Inside a robot's thigh, a servo's crank moves the shin through this link. 240 a year, indoors.

- Pivots: parallel, 56 mm apart.
- Servo end: a shoulder screw, 2.97 mm across and 2 mm long, on a crank of 6 mm.
- Shin end: a 2.5 mm pin in a slot 2.1 mm wide, with room for an eye up to 5.4 mm across.
- The slot's middle lies 5.15 mm to one side of the link's middle plane at the crank, measured along the pivots.
- The first 10 mm from the crank must stay in the crank's plane.
- Force: 135 N, push and pull, when the servo stalls.
- The crank turns 50° to each side of square.

The slot allows little thickness and the force is high, so the link is spring-hard stainless strip, 1.5 mm thick and 3.2 mm wide. It is cut by laser, then bent.

The two ends lie 5.15 mm apart sideways. A joggle at 15°, starting 11 mm from the crank, makes up the difference. It is also the weak point, since at its far end the strip lies 2.4 mm off the straight line between the pivots. At 135 N this offset gives about 267 MPa in bending, and the direct load adds 28. Under push the strip also bows, to about 2.8 mm off the line, which raises the bending to 317 MPa, so 345 MPa in all. This hard steel bears that. A straight strip would buckle at about 540 N, but this one gives way sooner: at 270 N, twice the load, it would bow to about 3.7 mm off the line and bear about 890 MPa, which is close to its yield point.

Bending shifts the distance between holes, so both are drilled and reamed in one jig afterwards. They are 3.00 mm at the screw and 2.53 mm at the pin, each 0.03 mm over its pivot. The eyes are 5.6 and 4.8 mm across, which leaves over 1.1 mm of metal round each hole, and 0.8 mm at its countersink.

The model, in CadQuery:

```python
"""Knee rod. Joggled from the horn to the middle of the knee."""

import math
import cadquery as cq

THIGH = 100
HORN_Z = (0.4, 2.8)
LEVER_PIN_D = 2.5
LEAD_IN = 0.3
SHOULDER_D = 3
RUNNING = 0.03
ROD_T, ROD_W, ROD_EYES = 1.5, 3.2, (2.8, 2.4)
ROD_Z = HORN_Z[1] + 0.1
SERVO_Y = 4  # top of the lift and knee servos, beside the leg's middle plane
KNEE_SERVO_X = 44
KNEE_ROD = THIGH - KNEE_SERVO_X  # a parallelogram; at stall the rod bears 135 N, and under push 345 MPa in its joggle
KNEE_ROD_Y = -2.5
JOGGLE, JOGGLE_AT, JOGGLE_ANGLE, JOGGLE_R = SERVO_Y + ROD_Z + ROD_T / 2 + KNEE_ROD_Y, 11, 15, 4 * ROD_T

ROD_HOLES = (SHOULDER_D, LEVER_PIN_D + RUNNING)


def rod_blank(length):
    blank = cq.Workplane("XY").center(length / 2, 0).rect(length, ROD_W).extrude(10, both=True)
    for x, r in zip((0, length), ROD_EYES):
        blank = blank.union(cq.Workplane("XY", origin=(x, 0, 0)).circle(r).extrude(10, both=True))
    necks = cq.selectors.BoxSelector((1, -ROD_W, -1), (length - 1, ROD_W, 1))
    return blank.edges("|Z").edges(necks).fillet(2)


JOGGLE_RUN = JOGGLE / math.tan(math.radians(JOGGLE_ANGLE))

lead = ROD_T * math.tan(math.radians(JOGGLE_ANGLE / 2))
under = [(-5, 0), (JOGGLE_AT, 0), (JOGGLE_AT + JOGGLE_RUN, -JOGGLE), (KNEE_ROD + 5, -JOGGLE)]
over = [(x + lead, z + ROD_T) for x, z in under]

rod = cq.Workplane("XZ").polyline([*under, *reversed(over)]).close().extrude(5, both=True)
for (x, z), radius in zip(
    (under[1], over[1], under[2], over[2]),
    (JOGGLE_R, JOGGLE_R + ROD_T, JOGGLE_R + ROD_T, JOGGLE_R),
):
    rod = rod.edges("|Y").edges(cq.selectors.NearestToPointSelector((x, 0, z))).fillet(radius)

rod = rod.intersect(rod_blank(KNEE_ROD))

for x, z, d in zip((0, KNEE_ROD), (ROD_T, ROD_T - JOGGLE), ROD_HOLES):
    rod = rod.copyWorkplane(cq.Workplane("XY", origin=(x, 0, z))).cskHole(d, d + 2 * LEAD_IN, 90)

result = rod
```
